To drop a pipette's tips, the thumb presses a button, and this part carries up to 45 N from it down the handle over 6 mm of travel. Heights are from the underside of the handle's foot: the button has a 2.95 mm bore from 81 to 99.5 mm, a return spring 3.8 mm inside stands at 39.5 mm, guide holes of 3.3 mm lie at the foot and just under the spring, and the foot must stop the return. Below, at -4.5 mm, it pushes on a plastic shelf with a peg 1.5 mm thick and 3 mm high, which it must find again whenever the pipette's head is refitted and hold sideways, while a nut 21.4 mm across turns on an axis 14.6 mm away; its lower end gets wiped with 70% ethanol, and 5,000 are needed a year.

Straight wire with a formed foot does the whole job, so the rod is cold headed from 304 stainless, which stands the ethanol. At 3 mm it slides freely in its guides, and even without them it would buckle only at π² x 193,000 x 3.98 / 99.5² = 766 N.

The foot is upset to a flange 5.5 mm across, which meets the handle and ends the return stroke; it clears the nut by 14.6 - 10.7 - 2.75 = 1.15 mm. Below the flange the foot only narrows, so it leaves the die.

A funnel 3.1 mm wide at the mouth catches the peg even 0.8 mm off centre and leads it into a hole about 2 mm across. The hole is 3.4 mm deep, so the peg never bottoms and the foot's rim takes the load.

The top is 0.05 mm tight in the button's bore, and a small chamfer starts it.

The part in CadQuery (millimetres):

```python
"""Ejector rod."""

import cadquery as cq

ROD_D = 3
ROD_L = 99.5
ROD_FOOT = 4.5
PEG_D, PEG_H, FUNNEL = 1.5, 3, 3.1  # the shelf's peg finds a funnel in the rod's foot, so the shelf stays when the pipette's head is turned


def turned(*points):
    """A profile of (r, z) points, revolved about Z."""
    return cq.Workplane("XZ").polyline(points).close().revolve(360, (0, 0), (0, 1))


ROD_PROFILE = [(0, PEG_H + 0.4 - ROD_FOOT), (PEG_D / 2 + 0.2, PEG_H + 0.4 - ROD_FOOT), (PEG_D / 2 + 0.25, 1.2 - ROD_FOOT), (FUNNEL / 2, -ROD_FOOT),
               (1.9, -ROD_FOOT), (2.1, -4.1), (2.25, -1.1), (2.75, -0.9), (2.75, 0), (ROD_D / 2, 0), (ROD_D / 2, ROD_L - 0.5), (1.2, ROD_L), (0, ROD_L)]

result = turned(*ROD_PROFILE)
```
